We need a servo's upper housing, 50,000 a year. Datum: the centre of its seam with the 40 x 20 mm middle case, whose lips stand 2 mm up, 38 x 18 mm outside.

On the long axis sit:
- x -10: ball bearing 10 x 2.5, underside z 9, 310 N sideways. A 6 mm shaft passes through; its horn starts at z 13.4.
- x 1 and 10: brass bushes 3.5 and 3 mm across, 1.4 long, undersides z 8.95; the first one's pin reaches z 10.5.

Gears turn under both bushes. The third, at x 1, is 14.9 mm across from z 6.9 to 8.7. The second, at x 10, is 14.9 mm across up to z 1.95, 11 mm up to z 6.3 and 4.3 mm up to z 8.8.

A 17.8 mm wheel turns about x -10 from z 2.3 to 6.6. Its 2 mm pin, 6.2 mm out and up to z 8.7, must stop 90 degrees either side of -x, at 1.57 N m.

Four 2 mm thread-forming screws at (±17.7, ±7.7) reach z 4.8. It mounts at z 0.7: 4.4 mm holes on 48.2 x 10, 2.7 mm end slots. A 10.1 x 15.8 mm label sits on top, beside the shaft.

The seats here set gear centres, so I want a plastic that doesn't swell: PBT with 30% glass, injection moulded, parted at the tabs' underside.

Walls are 1 mm with 0.5 degrees of draft; the roof thins to 0.55 mm over the bush at x 10 and over the pin at x 1. Round the 17.8 mm wheel I leave about 0.2 mm, which thins the side wall to 0.85 mm.

Left solid, the round bump about x 10 would be 2.5 mm thick beyond the deck's end, against 1 mm walls, so it would sink and might pull the bush seat beside it out of place. I core it from below, 10.4 mm across about x 10 and up to z 9, which leaves 1.3 mm. The core stops level with the underside of the bush's boss, so the boss keeps its hold on the end wall.

The bearing and both bushes go into bores with six flats, 0.045 mm tight on the radius. They crush on the way in and grip despite moulding scatter. The boss at x 10 runs into the end wall, which avoids a thin fin of steel in the mould.

The stop pin pushes with 1.57 / 0.0062 = 253 N. One shoulder at each end of the travel takes it, hollowed to the pin's radius, so the pressure is about 80 MPa instead of a line contact.

The tabs are 2.4 mm thick, with a sloping rib on each running up to the wall. Screw pilots are 1.7 mm and 7.6 mm deep, so the screws can't bottom.

The part in FreeCAD (millimetres):

```python
"""Top case."""

import math
import FreeCAD as App
import Part
from FreeCAD import Vector

LENGTH, WIDTH, CORNER_R = 40, 20, 1.5
WALL = 1
DRAFT = 0.5
EDGE_R = 0.2
INSIDE_R = 0.3
SCREW_X, SCREW_Y = 17.7, 7.7
CLEARANCE_D, PILOT_D, PILOT_DEPTH, POST_D = 2.2, 1.7, 7.6, 4
STAGE_3 = (0.3, 12, 48, 0.05)  # steel on steel
STAGE_4 = (0.5, 10, 34, 0.03)  # steel on brass
SHIFT = 0.2


def centres(stage):
    return stage[0] * (stage[1] + stage[2]) / 2


OUTPUT_X = -10
CENTRE_X = OUTPUT_X + centres(STAGE_4)
OUTER_X = CENTRE_X + centres(STAGE_3)
FILM = 0.05  # between thrust faces that rest on each other
PLAY = 0.15  # end play that outlasts the mouldings' scatter
PRESS = 0.02  # the knurled bushes are this much over their seats
CRUSH = 0.045
CRUSH_RIBS = 6
CHAMFER, LEAD_IN = 0.1, 0.3
CENTRE_PIN_D = 2
CENTRE_PIN_TOP = 10.5
OUTER_PIN_D = 1.5
PIN_PLAY = 0.01  # in the bushes, and round the stop pin in its hollow
BUSH_L, BUSH_Z = 1.4, 8.95
OUTER_BUSH = (3, OUTER_PIN_D + PIN_PLAY, BUSH_L, LEAD_IN)
CENTRE_BUSH = (3.5, CENTRE_PIN_D + PIN_PLAY, BUSH_L, LEAD_IN)
STOP_PIN_D = 2
STOP_RADIUS = 6.2
STOP_START, STOP_L, STOP_Y, STOP_Z = 0.3, 4.2, 4.7, 6.9
STOP_CORE_D, STOP_CORE_AT = 1.2, (3, 6.6)
BEARING_D = 10
BEARING_W = 2.5
UPPER_BEARING_Z = 9
RELIEF_D = 8.8
RELIEF = 0.2
SPLINE_TOP = 17.3
SHOULDER_Z, STEP_H, STEP_IN = 8.6, 0.4, 0.5
DECK_Z, DECK_R, DECK_W, DECK_END, DECK_DRAFT = 10.7, 9.8, 17.8, 13.7, 3
DECK_CORNER_R, DECK_BLEND_R = 0.9, 5
FRAME_START, FRAME_Z, FRAME_RIM, LABEL_Z = 1.8, 11.2, 0.7, 10.9
LABEL_L = 10.1
LABEL_W = 15.8
LABEL_GAP = 0.1
LABEL_X = FRAME_START + FRAME_RIM + LABEL_GAP + LABEL_L / 2
PIN_BUMP_D, GEAR_BUMP_D, GEAR_BUMP_Z = 4, 12.6, 10.3
BOSS_STEPS = ((13.2, 11.8), (11.5, 12.6))  # diameter, top
SHAFT_HOLE_D = 6.2
TAB_SPAN, TAB_W, TAB_Z, TAB_T, TAB_R = 53.8, 18, 0.7, 2.4, 0.9
MOUNT_X, MOUNT_Y, MOUNT_D, MOUNT_SLOT, MOUNT_CHAMFER = 48.2, 10, 4.4, 2.7, 0.5
TAB_RIB_W, TAB_RIB_H, TAB_RIB_R = 1.4, 1.3, 0.35
BLEND_R = 0.15
GEAR_GAP = 0.25
UP = Vector(0, 0, 1)
SCREWS = [(sx * SCREW_X, sy * SCREW_Y) for sx in (-1, 1) for sy in (-1, 1)]


def tip_d(module, teeth, shift, _):
    return module * (teeth + 2 + 2 * shift)


def wheel_of(stage):
    return stage[0], stage[2], -SHIFT, stage[3]


def lean(height, angle):
    """How far a drafted wall moves in over a height."""
    return height * math.tan(math.radians(angle))


def prism(wire, height):
    return Part.Face(wire).extrude(UP * height)


def rounded_outline(corners, z):
    """A closed outline with square corners, each given as x, y and radius."""
    arcs = []
    for i, (x, y, radius) in enumerate(corners):
        before, after = corners[i - 1], corners[(i + 1) % len(corners)]
        corner = Vector(x, y, z)
        u = Vector(before[0] - x, before[1] - y, 0).normalize()
        v = Vector(after[0] - x, after[1] - y, 0).normalize()
        arcs.append((corner + u * radius, corner + (u + v) * (radius * (1 - math.sqrt(0.5))), corner + v * radius))
    edges = []
    for i, arc in enumerate(arcs):
        edges.append(Part.Arc(*arc).toShape())
        edges.append(Part.LineSegment(arc[2], arcs[(i + 1) % len(arcs)][0]).toShape())
    return Part.Wire(edges)


def rounded_rectangle(length, width, radius, z, x=0, y=0):
    return rounded_outline([(x + sx * length / 2, y + sy * width / 2, radius) for sx, sy in ((1, 1), (-1, 1), (-1, -1), (1, -1))], z)


def gripping_seat(x, z, diameter, depth, flats=CRUSH_RIBS, under=0):
    """A moulded bore at the size of what it takes, or a little under, with flats that are crushed on the way in."""
    radius = (diameter - under) / 2
    pitch = 2 * math.pi / flats
    half_flat = math.acos((diameter / 2 - CRUSH) / radius)

    def at(angle):
        return Vector(x + radius * math.cos(angle), radius * math.sin(angle), z)

    edges = []
    for i in range(flats):
        middle = i * pitch
        end = middle + pitch / 2 - half_flat
        edges.append(Part.Arc(at(middle - pitch / 2 + half_flat), at(middle), at(end)).toShape())
        edges.append(Part.LineSegment(at(end), at(end + 2 * half_flat)).toShape())
    return prism(Part.Wire(edges), depth)


def edges_at(part, z):
    """The level edges at height z."""
    return [e for e in part.Edges if abs(e.CenterOfMass.z - z) < 0.001]


def circles_at(part, x, z, radius):
    """The circles at height z about a place along the case, up to a radius."""
    return [e for e in edges_at(part, z) if isinstance(e.Curve, Part.Circle)
            and e.Curve.Center.distanceToPoint(Vector(x, 0, z)) < 0.001 and e.Curve.Radius < radius]


def tapered_block(length, width, radius, z, height, taper):
    """A block with round corners that narrows upwards to a rounded top edge."""
    inset = lean(height, taper)
    block = Part.makeLoft([
        rounded_rectangle(length, width, radius, z),
        rounded_rectangle(length - 2 * inset, width - 2 * inset, radius - inset, z + height),
    ], True, True)
    return block.makeFillet(EDGE_R, edges_at(block, z + height))


def tapered_disc(x, diameter, z, top):
    """A round bump that narrows upwards to a rounded top edge."""
    disc = Part.makeCone(diameter / 2, diameter / 2 - lean(top - z, DECK_DRAFT), top - z, Vector(x, 0, z))
    return disc.makeFillet(EDGE_R, edges_at(disc, top))


def room(mouth, depth, angle=DRAFT, wall=WALL):
    """The inside of a case part, narrowing from its mouth; each corner is filled by a screw post."""
    outlines = []
    for z, inset in ((mouth, 0), (mouth + depth, lean(abs(depth), angle))):
        x, y = LENGTH / 2 - wall - inset, WIDTH / 2 - wall - inset
        post_x, post_y = SCREW_X - POST_D / 2 - inset, SCREW_Y - POST_D / 2 - inset
        corner_r, post_r = 2 * INSIDE_R - inset, POST_D / 2 + inset
        quarter = [(x, post_y, corner_r), (post_x, post_y, post_r), (post_x, y, corner_r)]
        corners = quarter + [(-cx, cy, r) for cx, cy, r in reversed(quarter)]
        corners += [(-cx, -cy, r) for cx, cy, r in quarter]
        corners += [(cx, -cy, r) for cx, cy, r in reversed(quarter)]
        outlines.append(rounded_outline(corners, z))
    inside = Part.makeLoft(outlines, True, True)
    return inside.makeFillet(INSIDE_R, edges_at(inside, mouth + depth))


def deck_outline(z, inset=0, drafted=0):
    """The raised deck: round about the shaft, square at the label's end."""
    radius = DECK_R - inset - drafted
    side = DECK_W / 2 - inset - drafted
    end = DECK_END - inset - drafted
    blend_r, corner_r = DECK_BLEND_R + drafted, DECK_CORNER_R - drafted
    # Centre of the blend between the round and the straight side
    blend_y = side + blend_r
    blend_x = OUTPUT_X + math.sqrt((radius + blend_r) ** 2 - blend_y ** 2)
    share = radius / (radius + blend_r)
    middle = (math.atan2(-blend_y, OUTPUT_X - blend_x) - math.pi / 2) / 2
    bevel = corner_r * (1 - math.sqrt(0.5))
    half = [
        (OUTPUT_X + (blend_x - OUTPUT_X) * share, blend_y * share),
        (blend_x + blend_r * math.cos(middle), blend_y + blend_r * math.sin(middle)),
        (blend_x, side),
        (end - corner_r, side),
        (end - bevel, side - bevel),
        (end, side - corner_r),
    ]
    a = [Vector(x, y, z) for x, y in half]
    b = [Vector(x, -y, z) for x, y in half]
    curves = [
        Part.Arc(b[0], Vector(OUTPUT_X - radius, 0, z), a[0]),
        Part.Arc(a[0], a[1], a[2]),
        Part.LineSegment(a[2], a[3]),
        Part.Arc(a[3], a[4], a[5]),
        Part.LineSegment(a[5], b[5]),
        Part.Arc(b[5], b[4], b[3]),
        Part.LineSegment(b[3], b[2]),
        Part.Arc(b[2], b[1], b[0]),
    ]
    return Part.Wire([c.toShape() for c in curves])


ceiling, pocket_top = LABEL_Z - WALL - CHAMFER, UPPER_BEARING_Z + BEARING_W

# Mounting tabs with open holes
tab_top = TAB_Z + TAB_T
case = tapered_block(TAB_SPAN, TAB_W, TAB_R, TAB_Z, TAB_T, 2 * DRAFT)
sink = MOUNT_CHAMFER / math.tan(math.radians(60))
mounts = []
for y in (-MOUNT_Y / 2, MOUNT_Y / 2):
    mounts += [
        Part.makeCylinder(MOUNT_D / 2, tab_top, Vector(MOUNT_X / 2, y, 0)),
        Part.makeCone(MOUNT_D / 2, MOUNT_D / 2 + MOUNT_CHAMFER, sink, Vector(MOUNT_X / 2, y, tab_top - sink)),
        Part.makeBox(TAB_SPAN - MOUNT_X, MOUNT_SLOT, tab_top, Vector(MOUNT_X / 2, y - MOUNT_SLOT / 2, 0)),
    ]
case = case.cut(mounts + [m.mirror(Vector(0, 0, 0), Vector(1, 0, 0)) for m in mounts])
rib_l = TAB_SPAN - 4 * EDGE_R
rib_top = LENGTH / 2 - EDGE_R
rib = Part.Face(Part.makePolygon([
    Vector(-rib_l / 2, -TAB_RIB_W / 2, tab_top),
    Vector(rib_l / 2, -TAB_RIB_W / 2, tab_top),
    Vector(rib_top, -TAB_RIB_W / 2, tab_top + TAB_RIB_H),
    Vector(-rib_top, -TAB_RIB_W / 2, tab_top + TAB_RIB_H),
    Vector(-rib_l / 2, -TAB_RIB_W / 2, tab_top),
])).extrude(Vector(0, TAB_RIB_W, 0))
case = case.fuse(rib).removeSplitter()
case = case.makeFillet(TAB_RIB_R, [e for e in case.Edges if e.CenterOfMass.z > tab_top + EDGE_R and abs(e.CenterOfMass.y) > TAB_RIB_R])

# Walls and the stepped shoulder
case = case.fuse(tapered_block(LENGTH, WIDTH, CORNER_R, 0, SHOULDER_Z, DRAFT)).removeSplitter()
step = tapered_block(LENGTH - 2 * STEP_IN, WIDTH - 2 * STEP_IN, CORNER_R - STEP_IN, SHOULDER_Z, STEP_H, DECK_DRAFT)
case = case.fuse(step).removeSplitter()

# Bump over the second gear with a blend at its foot, raised deck, label frame and bump over the centre pin
bump = tapered_disc(OUTER_X, GEAR_BUMP_D, SHOULDER_Z, GEAR_BUMP_Z)
bump.rotate(Vector(OUTER_X, 0, 0), UP, 180)  # its seam goes under the deck
case = case.fuse(bump).removeSplitter()
case = case.makeFillet(BLEND_R, circles_at(case, OUTER_X, SHOULDER_Z + STEP_H, GEAR_BUMP_D / 2 + FILM))

deck_foot = SHOULDER_Z - 2 * EDGE_R
deck = Part.makeLoft([deck_outline(deck_foot), deck_outline(FRAME_Z, drafted=lean(FRAME_Z - deck_foot, DECK_DRAFT))], True, True)
above = Part.makeBox(LENGTH, LENGTH, FRAME_Z - DECK_Z, Vector(FRAME_START - LENGTH, -LENGTH / 2, DECK_Z))
above = above.cut(Part.makeCylinder(PIN_BUMP_D / 2, FRAME_Z - DECK_Z, Vector(CENTRE_X, 0, DECK_Z)))
deck = deck.cut(above).removeSplitter()
deck = deck.makeFillet(EDGE_R, edges_at(deck, FRAME_Z))
deck = deck.makeFillet(EDGE_R, [e for e in edges_at(deck, DECK_Z) if e.CenterOfMass.x < CENTRE_X - PIN_BUMP_D / 2 - EDGE_R])
case = case.fuse(deck).removeSplitter()
label = rounded_rectangle(LABEL_L + 2 * LABEL_GAP, LABEL_W + 2 * LABEL_GAP, EDGE_R + LABEL_GAP, LABEL_Z, LABEL_X)
case = case.cut(prism(label, FRAME_Z - LABEL_Z))

# Shaft boss in two steps
for diameter, top in BOSS_STEPS:
    case = case.fuse(tapered_disc(OUTPUT_X, diameter, DECK_Z, top)).removeSplitter()

# Blends at the feet of the boss's steps
for foot, (diameter, _) in zip((DECK_Z, BOSS_STEPS[0][1]), BOSS_STEPS):
    case = case.makeFillet(BLEND_R, circles_at(case, OUTPUT_X, foot, diameter / 2 + FILM))

# Gear room, widened round the output wheel
wheel_r = tip_d(*wheel_of(STAGE_4)) / 2 + GEAR_GAP
wheel_room = Part.makeCone(wheel_r, wheel_r - lean(STOP_Z, DRAFT), STOP_Z, Vector(OUTPUT_X, 0, 0))
# The second gear's bump is cored up to the underside of the bush's boss, so that it doesn't sink
core_r, core_h = GEAR_BUMP_D / 2 - WALL - CHAMFER, BUSH_Z + FILM - STOP_Z
core = Part.makeCone(core_r, core_r - lean(core_h, DRAFT), core_h, Vector(OUTER_X, 0, STOP_Z))
core.rotate(Vector(OUTER_X, 0, 0), UP, 180)
inside = room(0, SHOULDER_Z + STEP_H - WALL - EDGE_R)
for space in (prism(deck_outline(STOP_Z, WALL + CHAMFER), ceiling - STOP_Z), wheel_room, core):
    inside = inside.fuse(space).removeSplitter()
# Two cored shoulders stay standing for the stop pin to meet
for side in (-1, 1):
    stop_h = ceiling - STOP_Z
    shoulder = prism(rounded_rectangle(STOP_L, STOP_Y, EDGE_R, STOP_Z, OUTPUT_X + STOP_START + STOP_L / 2, side * 1.5 * STOP_Y), stop_h)
    shoulder = shoulder.cut([
        Part.makeCylinder(STOP_PIN_D / 2 + PIN_PLAY, stop_h, Vector(OUTPUT_X, side * STOP_RADIUS, STOP_Z)),
        Part.makeCylinder(STOP_CORE_D / 2, stop_h, Vector(OUTPUT_X + STOP_CORE_AT[0], side * STOP_CORE_AT[1], STOP_Z)),
    ])
    inside = inside.cut(shoulder)
case = case.cut(inside).removeSplitter()

# Pockets for the bearing and the pins' bushes
bearing_at = Vector(OUTPUT_X, 0, UPPER_BEARING_Z)
case = case.fuse(Part.makeCylinder(BEARING_D / 2 + WALL + CHAMFER, ceiling - UPPER_BEARING_Z, bearing_at)).removeSplitter()
for tool in (
    Part.makeCone(BEARING_D / 2 + LEAD_IN, BEARING_D / 2 - LEAD_IN, 2 * LEAD_IN, bearing_at),
    Part.makeCylinder(RELIEF_D / 2, BEARING_W + RELIEF, bearing_at),
    gripping_seat(OUTPUT_X, UPPER_BEARING_Z, BEARING_D, BEARING_W),
    Part.makeCylinder(SHAFT_HOLE_D / 2, SPLINE_TOP - pocket_top, Vector(OUTPUT_X, 0, pocket_top)),
):
    case = case.cut(tool)
bush_foot = BUSH_Z + FILM
boss_w = OUTER_BUSH[0] + 2 * WALL
# the outer pin's boss runs into the deck's end wall
case = case.fuse(Part.makeBox(DECK_END - WALL - OUTER_X, boss_w, ceiling - bush_foot, Vector(OUTER_X, -boss_w / 2, bush_foot))).removeSplitter()
for x, (bush_d, *_) in ((CENTRE_X, CENTRE_BUSH), (OUTER_X, OUTER_BUSH)):
    bush_at = Vector(x, 0, bush_foot)
    case = case.fuse(Part.makeCylinder(bush_d / 2 + WALL, ceiling - bush_foot, bush_at)).removeSplitter()
    case = case.cut(Part.makeCone(bush_d / 2 + CHAMFER, bush_d / 2 - CHAMFER, 2 * CHAMFER, bush_at))
    case = case.cut(gripping_seat(x, bush_foot, bush_d, BUSH_L - FILM, under=PRESS))
case = case.cut(Part.makeCylinder(CENTRE_PIN_D / 2 + CHAMFER, CENTRE_PIN_TOP + PLAY - BUSH_Z, Vector(CENTRE_X, 0, BUSH_Z)))

# Pilot holes for the case screws
for x, y in SCREWS:
    case = case.cut(Part.makeCone(PILOT_D / 2, PILOT_D / 2 - lean(PILOT_DEPTH, DRAFT), PILOT_DEPTH, Vector(x, y, 0)))
    case = case.cut(Part.makeCone(CLEARANCE_D / 2, PILOT_D / 2 - EDGE_R, 3 * EDGE_R, Vector(x, y, 0)))

result = case.removeSplitter()
Part.show(result)
```
